The right front arm of a folding drone is a channel, open below, of glass-filled nylon. It needs a cover that also leads its wires to the hinge. Measure in mm from the hinge axis: x along the arm, y toward the tail, z up the axis.

- The channel is 8.2 wide, centred on y = -1.2, and starts at x = 7. Its lower edge is at z = -8.1 at the axis and rises 5.9° outward. Ribs inside end 0.9 above that edge. At x = 83, y = 2.5 a round hollow, 17 across, lies under the motor and stays open.
- The hinge barrel is 9.6 across and ends at z = -10.5.
- Three motor wires and an aerial lead, a bundle of 1.8, must reach the axis under the barrel. With the arm spread, they enter the body at x = -7.5, y = -2.9, z = -11.8.

The arm folds 110° toward the tail, and the wires must stay hidden and unpinched. 200,000 a year.

If the wires cross at the axis itself, folding only turns them and hardly pulls. So the cover is a flat strip with a shoe at its root, moulded as one in the arm's own PA6-GF30 and bonded in.

The strip is 0.9 mm thick and 8 mm wide. It lies flush in the channel under the ribs and ends in an arc round the motor's hollow.

The shoe is a trough 4.4 mm wide outside with 0.9 mm walls. It dips under the barrel to z = -14.1 and ends in a 7.2 mm disc on the axis. Above its floor, 2.7 mm remain under the barrel for the 1.8 mm bundle. The wall on the tail side is cut away near the axis, because the wires leave on that side when the arm is folded. They still bend tightly there, so this needs a folding test.

The shoe alone does not keep the wires hidden. Under the barrel it has no wall on either side, and with the arm spread bare wires would show from behind between the axis and x = 8.5. A wall on the tail side would pinch them in the fold. So the harness's designer is asked for a thin woven sleeve over the bundle, in the arm's colour. It is at most 2.4 mm across, so that it passes the trough, 2.6 mm wide inside, and the 2.7 mm gap. It is 33 mm long and fills the run between the slotted ribs that grip the bundle in the arm and in the body, so it can't slide away. What shows under the barrel is then the sleeve, and no wire. The folding test must include the sleeve.

The model, in CadQuery:

```python
"""Front right arm cover. It is drawn as the left one, with y toward the tail, and then mirrored: the result's y points to the nose."""

import math
import cadquery as cq

SHUT_OFF = 3.5
CANT = 10
FRONT_PIVOT, FRONT_HUB, FRONT_HEADING = (36, 34.2, 39), (64, 114.5, 44), 68.6
ARM_W, ARM_H, ARM_WALL, FRONT_OFFSET = 10, 7.2, 0.9, -1.2
FRONT_TOP = -0.9
CUP_D = 19.6
CUP_SKIRT = 3.4
CHANNEL_ROOT = 7
SHOE_Z = -14.1
SHOE_D = 7.2
BARREL_D = 9.6
HUB_TOP = 15


def tan(angle):
    return math.tan(math.radians(angle))


def sloping(origin, rise):
    """A plane that climbs toward +x."""
    c, s = math.cos(math.radians(rise)), math.sin(math.radians(rise))
    return cq.Plane(origin=origin, xDir=(c, 0, s), normal=(-s, 0, c))


def prism(x0, x1, y0, y1, z0, z1, draft, plane="XY"):
    """The oblong drawn at z0 and extruded to z1, narrowing by the draft."""
    by = (z1 - z0) * tan(draft)
    return (
        cq.Workplane(plane)
        .workplane(offset=z0)
        .center((x0 + x1) / 2, (y0 + y1) / 2)
        .rect(x1 - x0, y1 - y0)
        .workplane(offset=z1 - z0)
        .rect(x1 - x0 - 2 * by, y1 - y0 - 2 * by)
        .loft(ruled=True)
    )


def block_below(plane, top):
    return cq.Workplane(plane).workplane(offset=top).center(10.5, 0).rect(39, 18).extrude(-20 - top)


# The left arm's place in the product, and its motor's seat and underside in its own coordinates
place = (
    cq.Location(FRONT_PIVOT)
    * cq.Location((0, 0, 0), (1, 0, 0), -CANT)
    * cq.Location((0, 0, 0), (0, 0, 1), FRONT_HEADING)
)
seat = cq.Vector(*(place.inverse * cq.Location(FRONT_HUB)).toTuple()[0]) - cq.Vector(0, 0, HUB_TOP)
rise = math.degrees(math.atan2(seat.z - CUP_SKIRT - FRONT_TOP + ARM_H, seat.x))
underside = sloping((0, FRONT_OFFSET, FRONT_TOP - ARM_H), rise)
cup = underside.toLocalCoords(seat - cq.Vector(0, 0, CUP_SKIRT))


def cover_strip():
    """What closes an arm's channel, on its underside."""
    half, start, end = ARM_W / 2 - ARM_WALL - 0.1, CHANNEL_ROOT + 0.4, cup.x - 5.8
    motor_cup = cq.Workplane(underside).center(cup.x, cup.y).circle(CUP_D / 2 - 1.5).extrude(ARM_WALL)
    return (
        cq.Workplane(underside)
        .center((start + end) / 2, 0)
        .rect(end - start, 2 * half)
        .extrude(ARM_WALL)
        .cut(motor_cup)
    )


def under_shoe(wall):
    return block_below(sloping((5.3, 0, SHOE_Z), 34), wall)


def shoe_form(wall):
    """The trough in which a front arm's leads dive under its barrel, or the room in it."""
    return prism(-wall, 19, wall - 2.2, 2.2 - wall, SHOE_Z + wall, -4, -3).cut(under_shoe(wall))


def shoe_reliefs(reach=9):
    """For the barrel, for the arm's root, and in the inner wall for the leads' bend when the arm is folded."""
    barrel = prism(-reach, BARREL_D / 2 + 0.1, -reach, reach, SHOE_Z + ARM_WALL, 0, -SHUT_OFF)
    root = prism(0, CHANNEL_ROOT + 0.3, -9, 9, -0.05, 2, -SHUT_OFF - rise, underside)
    bend = prism(0, 8.5, 0, 6, SHOE_Z + ARM_WALL, -4, -SHUT_OFF).cut(under_shoe(ARM_WALL))
    return [barrel, root, bend]


def make_front_left_arm_cover():
    """Its shoe takes the leads to the hinge's axis, where they turn into the frame; it is open at the sides there, and a woven sleeve on the leads hides them"""
    cover = shoe_form(0).intersect(block_below(underside, ARM_WALL / 2)).union(cover_strip())
    for room in [shoe_form(ARM_WALL), *shoe_reliefs()]:
        cover = cover.cut(room)
    disc = cq.Solid.makeCone(
        SHOE_D / 2,
        SHOE_D / 2 - ARM_WALL * tan(8),
        ARM_WALL,
        cq.Vector(0, 0, SHOE_Z + ARM_WALL),
        cq.Vector(0, 0, -1),
    )
    return cover.union(cq.Workplane(obj=disc))


result = make_front_left_arm_cover().mirror("XZ")
```
